A robot finger grips with a soft pad on its first link. The pad's seat is flat and lies 5.6 mm in front of the line through the two joint axes. With z from the knuckle axis, it is free from z 8.5 to 26.1, where a lip 1.2 mm high begins. Its middle 9 mm are the metal core; on both sides the edges of a removable cover lie level with it, out to a width of 14.6 mm at the knuckle end and 14.2 mm at the lip. From z 14 on, a slot 4 mm wide is open along the middle of the core. A cord that bends the next joint runs in it, at the nearest 0.4 mm behind the seat, and must stay free. The pad must stay on the core when the cover comes off. It shares 5 kg with three other fingers, about 12 N, in dry rooms, and handles tools that may be oily. Yearly need: 800.

Oily tools point to NBR. The pad is 16.8 mm long and 13.9 mm wide, and is bonded to the metal core alone, so the cover still slides out from behind it. Beside the slot the bond has two strips, each 2.5 mm wide; the adhesive must stop short of the slot's edges, or it may reach the cord. Over the slot the rubber is a short beam, 4 mm long and 1.95 mm thick between the ribs. With 12 N on a band 5 mm long, 0.17 MPa, and a modulus of 3 MPa, it sags by about 0.06 mm in bending and 0.21 mm in shear, so it stays off the cord.

Its face is crowned: 2.25 mm thick in the middle and about 1.1 mm less at the sides, so that a round handle doesn't bear on an edge. Twelve cross ribs, 0.7 mm wide at 1.15 mm pitch, give grip along the finger. They stand in a sunk field and rise only 0.1 mm above the smooth border round them, which protects their ends from being peeled. The corners are rounded by 1.4 mm for the same reason.

The back is flat, so the mould parts there, and the ribs draw straight out of the other half. Eight hundred equal pieces a year are enough for such a simple press mould.

The model, in build123d:

```python
"""First pad."""

from collections import namedtuple
from build123d import *

RIB_PITCH = 1.15
RIB_W = 0.7
RIB_H = 0.4
RIB_PROUD = 0.1
PAD_BORDER = 0.7
PAD_CORNER = 1.4
PAD_CAMBER = 1.1
Link = namedtuple("Link", "length start end lug ear hood fork throat seat pad screwed")
FIRST = Link(35.5, (8, 7.9), (7.6, 7.4), 5, 3.8, 6.3, 6.15, 7, 5.6, (9.2, 26), 1)
Y = Vector(0, 1, 0)
Z = Vector(0, 0, 1)
CUT = Mode.SUBTRACT


def front(y):
    """Sketch plane square to y, with x and z as its coordinates; it looks toward -y."""
    return Plane.XZ.offset(-y)


def level(z):
    return Plane.XY.offset(z)


link = FIRST

z0, z1 = link.pad
half, crown = 0.89 * (link.start[0] + link.end[0]) / 2, (link.start[1] + link.end[1]) / 2 + 0.2
field, count = 2 * (half - PAD_BORDER), int((z1 - z0 - 2 * PAD_BORDER) / RIB_PITCH) - 1
with BuildPart() as part:
    with BuildSketch(level(z0)):
        with BuildLine():
            Polyline((-half, PAD_CAMBER - crown), (-half, -link.seat), (half, -link.seat), (half, PAD_CAMBER - crown))
            ThreePointArc((half, PAD_CAMBER - crown), (0, -crown), (-half, PAD_CAMBER - crown))
        make_face()
    body = extrude(amount=z1 - z0, dir=Z)
    fillet(part.edges().filter_by(Axis.Y), PAD_CORNER)
    middle = front(-link.seat - RIB_H).shift_origin((0, -link.seat - RIB_H, (z0 + z1) / 2))
    with BuildSketch(middle):
        Rectangle(field, (count + 1) * RIB_PITCH - RIB_W)
    add(extrude(amount=crown, mode=Mode.PRIVATE) - Pos(Y * (RIB_H - RIB_PROUD)) * body, mode=CUT)
    with BuildSketch(middle):
        with GridLocations(0, RIB_PITCH, 1, count):
            Rectangle(field, RIB_W)
    add(extrude(amount=crown, mode=Mode.PRIVATE) & Pos(Y * -RIB_PROUD) * body)

result = part.part
```
